Outer body of one pillar of a walking robot; 40 a year. Datum: hip axis at mid-length, X along the pillar, Z along the hip.

- Holds a servo case at x −35.25 to 11.25, y ±18, z −14 to 22. It may reach 72 °C. Its M2.5 threads are at x −24, y ±15, in the z 22 face.
- A neighbour's 21.7 mm hub turns on the Z axis through the +Z face; a cable passes beside it.
- Guide carriages, 17 mm wide, bear at x ±86, both at y 28 or both at y −28; M2 threads 8 × 12 mm apart.
- A slider, 42 × 39 mm with racks out to y ±27, passes through. Feet stop against the ends at x ±98.5 with 100 N.
- A 28 mm pinion on the axis x −24, z 4 goes in from −Y; plugs go in from +Y at x −24, 20 and 26.
- A 2 mm plate closes −Z, with M2 screws 73 × 48.6 mm apart.
- Pillars repeat every 54.1 mm, with 2.1 mm between.
- Keep it light.

The sleeve has to locate servo, guides and hub together, so I make it one tube. ABS stands the servo's 72 °C. Filament printing on end forms the long bore without tooling.

Carriage faces at y ±28, a 0.5 mm seat and a 2 mm wall give 61 mm of width. The pillar's pitch gives 52 mm. Ledges 17.2 mm apart hold each carriage in line, so the guides need no setting.

Walls stay 2 mm at the mouths, where the feet strike. Elsewhere panels thin to 0.9 mm, with sloped edges that print without support.

The servo lies on 2 mm pads between two cheeks and a tail stop. These locate its case across the pillar and toward −X, and its screws only clamp. Toward +X a wall on the closing plate stops it, with 0.2 mm of play. The hub runs in a 22 mm hole with 0.15 mm of radial play, which runs into a wider opening for the cable on one side.

Windows of 29.5 × 37 mm pass the pinion and plugs. The far face is open for the servo, with bosses for the plate's threaded inserts.

CAD program (FreeCAD, mm):

```python
"""Sleeve."""

import math
import FreeCAD as App
import Part
from FreeCAD import Vector

M2, M25 = 2, 2.5
CLEAR = {M2: 2.4, M25: 2.9}  # ISO 273, medium
RECESS = {M2: 4.4, M25: 5.4}  # printed head recesses
INSERT_D, INSERT_L, INSERT_RELIEF = {M2: 3, M25: 3.5}, {M2: 3, M25: 4}, 1.5  # holes for brass heat-set inserts
LEAD_IN, PLAY, RUNNING = 0.4, 0.2, 0.3  # entry chamfers; between pieces that locate each other; between pieces that pass each other
SLEEVE_L, SLEEVE_D, SLEEVE_W, WALL, EDGE_BREAK = 197, 61, 52, 2, 0.4
PANEL_WALL, PANEL_SLOPE, PANEL_MARGIN, MOUTH_RIM, WINDOW_RIM = 0.9, 50, 0.3, 1.5, 1.2  # the wall is thinned from inside where it carries little
NEAR_FRAME, FAR_FRAME, BED_PANEL = (-32, 29), 42, (-31, -13, 20)  # where the broad faces keep their full wall, and a thin panel between the servo's screws
WINDOW_L, WINDOW_W, WINDOW_R, WINDOW_X = 29.5, 37, 4, 24.5  # the same pair in the opposite narrow face
HORN_HOLE = 22
SLOT_R, SLOT_FROM, SLOT_HALF = 27.5, 7.5, 23
BED_FROM, BED_TO, BED_LEDGE, PAD_W, PAD_GRIP, SERVO_SCREW_HOLE = -37, 6, 3, 6, 2.6, 3.3  # the servo's bed, and its thickness under the screws' heads
SEAT_H, SEAT_L, SEAT_LEDGE = 0.5, 14, 0.8  # carriage seats, each between two ledges
CARRIAGE_X, CARRIAGE_SPOT = 86, 0.5
SKID_L, SKID_W, SKID_GAP, TAPE_T = 14, 5, 0.1, 0.25  # backs the rack under the pinion, faced with PTFE tape
SHELF_L, SHELF_Z = 16, 4.2  # keeps the servo's lead off the idle rack
SLIDER_W = 39
RACK_W = 6.7
SERVO_L = 46.5
SERVO_W = 36
SERVO_NOSE = 11.25
SERVO_AXES = 24
SERVO_SCREWS = 30
HORN_PROUD = 2
SERVO_FACE = SLEEVE_W / 2 - WALL - HORN_PROUD
SERVO_TAIL = SERVO_NOSE - SERVO_L
RACK_Y = SERVO_W / 2 + HORN_PROUD + RUNNING
RIB = 1.2
PLATE_NOSE = 41
PLATE_SCREWS, EAR_W, EAR_T = (73, 48.6), 7, 2
PLATE_TAIL = SERVO_TAIL - PLAY - RIB
CARRIAGE_W = 17
CARRIAGE_HOLES = (8, 12)
TUNNEL_H, TUNNEL_W, BRIDGE_T = 1.4, 3.5, 1.2
TIE_BUNDLE = 3.8
SLEEVE_SADDLE = (33, 9)
SIDES = (1, -1)
OUT = (0, 0, 1)
SERVO_HOLES = [(-SERVO_AXES, s * SERVO_SCREWS / 2) for s in SIDES]
EAR_HOLES = [(x * PLATE_SCREWS[0] / 2, y * PLATE_SCREWS[1] / 2) for x in SIDES for y in SIDES]


def face_at(origin, normal, x_dir=(1, 0, 0)):
    x, z = Vector(*x_dir), Vector(*normal)
    return App.Placement(Vector(*origin), App.Rotation(x, z.cross(x), z, "ZXY"))


def prism(plane, points, start, end):
    """A polygon drawn on a plane, extruded between two heights over it."""
    corners = [plane.multVec(Vector(x, y, start)) for x, y in points]
    face = Part.Face(Part.makePolygon(corners + corners[:1]))
    return face.extrude(plane.Rotation.multVec(Vector(0, 0, end - start)))


def frustum(plane, length, width, height, taper):
    """A centred rectangle on a plane, extruded with sides that lean inwards."""
    wires = []
    for z in (0, height):
        inset = z * math.tan(math.radians(taper))
        x, y = length / 2 - inset, width / 2 - inset
        corners = [plane.multVec(Vector(a, b, z)) for a, b in ((-x, -y), (x, -y), (x, y), (-x, y))]
        wires.append(Part.makePolygon(corners + corners[:1]))
    return Part.makeLoft(wires, True, True)


def trapezoid(width, height):
    """Corners of a trapezoid with 45 degree sides, its wide side centred on the origin."""
    return [(-width / 2, 0), (width / 2, 0), (width / 2 - height, height), (height - width / 2, height)]


def counterbore(point, down, hole_d, recess_d, recess_depth, depth):
    hole = Part.makeCylinder(hole_d / 2, depth, point, down)
    return hole.fuse(Part.makeCylinder(recess_d / 2, recess_depth, point, down))


SKID_TOP = Vector(-SERVO_AXES, -RACK_Y - RACK_W + SKID_W / 2, -SLIDER_W / 2 - SKID_GAP - TAPE_T)
SLEEVE_TUNNEL = face_at((*SLEEVE_SADDLE, SLEEVE_W / 2 - WALL), (0, 0, -1), (0, 1, 0))


def tie_saddle(sunk=0):
    """A bridge for a cable tie, with the lead along X; it stands on a face that lies sunk below its tunnel."""
    high = TUNNEL_H + BRIDGE_T + sunk
    saddle = frustum(face_at((0, 0, -sunk), OUT), TUNNEL_W + 2 * high, TIE_BUNDLE - 2 * BRIDGE_T + 2 * high, high, 45)
    return saddle.cut(Part.makeBox(TUNNEL_W, 3 * TIE_BUNDLE, TUNNEL_H, Vector(-TUNNEL_W / 2, -1.5 * TIE_BUNDLE, 0)))


def plate_outline(play=0):
    """The flat of a hip or tether plate with its four ears, or with play its seat in the sleeve."""
    half_w = RACK_Y - PLAY + play
    outline = Part.makeBox(PLATE_NOSE - PLATE_TAIL + 2 * play, 2 * half_w, EAR_T, Vector(PLATE_TAIL - play, -half_w, 0))
    r, y = EAR_W / 2 + play, PLATE_SCREWS[1] / 2
    slots = []
    for side in SIDES:
        x = side * PLATE_SCREWS[0] / 2
        a, b, c, d = Vector(x - r, -y, 0), Vector(x + r, -y, 0), Vector(x + r, y, 0), Vector(x - r, y, 0)
        slot = Part.Wire([
            Part.LineSegment(b, c).toShape(),
            Part.Arc(c, Vector(x, y + r, 0), d).toShape(),
            Part.LineSegment(d, a).toShape(),
            Part.Arc(a, Vector(x, -y - r, 0), b).toShape(),
        ])
        slots.append(Part.Face(slot).extrude(Vector(0, 0, EAR_T)))
    return outline.multiFuse(slots).removeSplitter()


near, wall_y, thinned = SLEEVE_W / 2 - WALL, SLEEVE_D / 2 - WALL, WALL - PANEL_WALL
mouth, past_window, waist = SLEEVE_L / 2 - MOUTH_RIM, WINDOW_X + WINDOW_L / 2 + WINDOW_RIM, WINDOW_X - WINDOW_L / 2 - WINDOW_RIM
cheek, cheek_top = SERVO_W / 2 + PLAY / 2, SLIDER_W / 2 + RUNNING
broad_panels = [(1, NEAR_FRAME[1], mouth), (1, -mouth, NEAR_FRAME[0]), (-1, FAR_FRAME, mouth), (-1, -mouth, -FAR_FRAME)]
narrow_panels = [(-waist, waist), (past_window, CARRIAGE_X - SEAT_L / 2), (SEAT_L / 2 - CARRIAGE_X, -past_window)]

sleeve = Part.makeBox(SLEEVE_L, SLEEVE_D, SLEEVE_W, Vector(-SLEEVE_L / 2, -SLEEVE_D / 2, -SLEEVE_W / 2))
sleeve = sleeve.makeChamfer(EDGE_BREAK, [e for e in sleeve.Edges if e.Length > SLEEVE_L / 2])
sleeve = sleeve.cut(Part.makeBox(SLEEVE_L, 2 * wall_y, 2 * near, Vector(-SLEEVE_L / 2, -wall_y, -near)))
for end in SIDES:
    entry = face_at((end * SLEEVE_L / 2, 0, 0), (-end, 0, 0), (0, 1, 0))
    sleeve = sleeve.cut(frustum(entry, 2 * (wall_y + LEAD_IN), 2 * (near + LEAD_IN), LEAD_IN, 45))

# thin panels, with sloped edges that print without support
for side, start, end in broad_panels:
    panel = face_at(((start + end) / 2, 0, side * near), (0, 0, side))
    sleeve = sleeve.cut(frustum(panel, end - start, 2 * (wall_y - PANEL_MARGIN), thinned, PANEL_SLOPE))
panel = face_at(((BED_PANEL[0] + BED_PANEL[1]) / 2, 0, near), OUT)
sleeve = sleeve.cut(frustum(panel, BED_PANEL[1] - BED_PANEL[0], BED_PANEL[2], thinned, PANEL_SLOPE))
for side in SIDES:
    for start, end in narrow_panels:
        panel = face_at(((start + end) / 2, side * wall_y, 0), (0, side, 0))
        sleeve = sleeve.cut(frustum(panel, end - start, 2 * (near - PANEL_MARGIN), thinned, PANEL_SLOPE))
    # carriage seats: two ledges with flared ends set the carriage's height, and so the rack's
    for end in SIDES:
        plane = face_at((end * CARRIAGE_X, side * wall_y, 0), (0, -side, 0), (end, 0, 0))
        seat = frustum(plane, SEAT_L, CARRIAGE_W + 2 * (RIB + SEAT_H + SEAT_LEDGE), SEAT_H + SEAT_LEDGE, 45)
        half_w = (CARRIAGE_W + PLAY) / 2
        flare = SEAT_L / 2 - RIB * math.tan(math.radians(75))
        channel = [
            (-SEAT_L / 2, -half_w),
            (flare, -half_w),
            (SEAT_L / 2, -half_w - RIB),
            (SEAT_L / 2, half_w + RIB),
            (flare, half_w),
            (-SEAT_L / 2, half_w),
        ]
        seat = seat.cut(prism(plane, channel, SEAT_H, SEAT_H + SEAT_LEDGE))
        sleeve = sleeve.fuse(seat)
        for i in SIDES:
            for j in SIDES:
                point = Vector(end * CARRIAGE_X + i * CARRIAGE_HOLES[0] / 2, side * SLEEVE_D / 2, j * CARRIAGE_HOLES[1] / 2)
                sleeve = sleeve.cut(counterbore(point, Vector(0, -side, 0), CLEAR[M2], RECESS[M2], CARRIAGE_SPOT, 2 * WALL))
for side in SIDES:
    window = Part.makeBox(WINDOW_L, 2 * SLEEVE_D, WINDOW_W, Vector(side * WINDOW_X - WINDOW_L / 2, -SLEEVE_D, -WINDOW_W / 2))
    window = window.makeFillet(WINDOW_R, [e for e in window.Edges if e.Length > SLEEVE_D])
    sleeve = sleeve.cut(window)
shelf = face_at((0, SLEEVE_D / 2 - PANEL_WALL, SHELF_Z), (0, 0, -1))  # shelf for the servo's lead
sleeve = sleeve.fuse(prism(shelf, trapezoid(SHELF_L, SHELF_L / 2 - RIB), 0, -RIB))

# near face: the servo's bed between two cheeks and a tail stop, its screws, the horn's hole, the cable opening and a tie saddle
high = near + thinned - cheek_top
for side in SIDES:
    plane = face_at(((BED_FROM + BED_TO) / 2, side * (cheek + RIB), near + thinned), (0, side, 0), (side, 0, 0))
    sleeve = sleeve.fuse(prism(plane, trapezoid(BED_TO - BED_FROM, high), 0, -RIB - BED_LEDGE))
for x, y in SERVO_HOLES:
    pad = face_at((x, y, near), (0, 0, -1))
    sleeve = sleeve.fuse(frustum(pad, PAD_W + 2 * HORN_PROUD, PAD_W + 2 * HORN_PROUD, HORN_PROUD, 45))
bed = [
    (-cheek - LEAD_IN, cheek_top),
    (cheek + LEAD_IN, cheek_top),
    (cheek, cheek_top + LEAD_IN),
    (cheek, SERVO_FACE),
    (-cheek, SERVO_FACE),
    (-cheek, cheek_top + LEAD_IN),
]
sleeve = sleeve.cut(prism(face_at((0, 0, 0), (1, 0, 0), (0, 1, 0)), bed, BED_FROM, -BED_FROM))
tail_stop = [(0, high), (-RIB - high, high), (-RIB, 0), (-LEAD_IN, 0), (0, LEAD_IN)]
sleeve = sleeve.fuse(prism(face_at((SERVO_TAIL - PLAY / 2, 0, cheek_top), (0, -1, 0)), tail_stop, -PAD_W, PAD_W))
for x, y in SERVO_HOLES:
    point = Vector(x, y, SLEEVE_W / 2)
    sleeve = sleeve.cut(counterbore(point, Vector(0, 0, -1), SERVO_SCREW_HOLE, RECESS[M25], WALL + HORN_PROUD - PAD_GRIP, WALL + HORN_PROUD))
sleeve = sleeve.fuse(tie_saddle(thinned).transformed(SLEEVE_TUNNEL.toMatrix()))
opening = Part.makeCylinder(SLOT_R, WALL, Vector(0, 0, near))
opening = opening.common(Part.makeBox(SLOT_R, 2 * SLOT_HALF, WALL, Vector(SLOT_FROM, -SLOT_HALF, near)))
opening = opening.fuse(Part.makeCylinder(HORN_HOLE / 2, WALL, Vector(0, 0, near))).removeSplitter()
sleeve = sleeve.cut(opening).removeSplitter()
for z in (near, SLEEVE_W / 2):  # the lead slides over these edges
    edges = [e for e in sleeve.Edges if math.hypot(e.CenterOfMass.x - SLOT_FROM, e.CenterOfMass.z - z) < PLAY]
    sleeve = sleeve.makeChamfer(LEAD_IN, edges)

# far face: bosses for the plate's inserts, the rack's skid, and the opening through which the servo goes in
for x, y in EAR_HOLES:
    boss = trapezoid(EAR_W + 2 * (thinned + INSERT_L[M2]), thinned + INSERT_L[M2])
    reach = wall_y - abs(y)
    sleeve = sleeve.fuse(prism(face_at((x, y, -SLEEVE_W / 2 + PANEL_WALL), (0, -1, 0)), boss, -reach, reach))
skid = trapezoid(SKID_L + 2 * (SKID_TOP.z + near), SKID_TOP.z + near)
sleeve = sleeve.fuse(prism(face_at((-SERVO_AXES, -wall_y, -near), (0, -1, 0)), skid, 0, -wall_y - SKID_TOP.y - SKID_W / 2))
sleeve = sleeve.cut(plate_outline(PLAY).translated(Vector(0, 0, -SLEEVE_W / 2)))
sleeve = sleeve.cut(Part.makeBox(SLEEVE_L / 2, 2 * RACK_Y, INSERT_L[M2], Vector(-SLEEVE_L / 4, -RACK_Y, -SLEEVE_W / 2 + EAR_T)))
for x, y in EAR_HOLES:
    sleeve = sleeve.cut(Part.makeCylinder(INSERT_D[M2] / 2, EAR_T + INSERT_L[M2] + INSERT_RELIEF, Vector(x, y, -SLEEVE_W / 2)))

result = sleeve.removeSplitter()
Part.show(result)
```
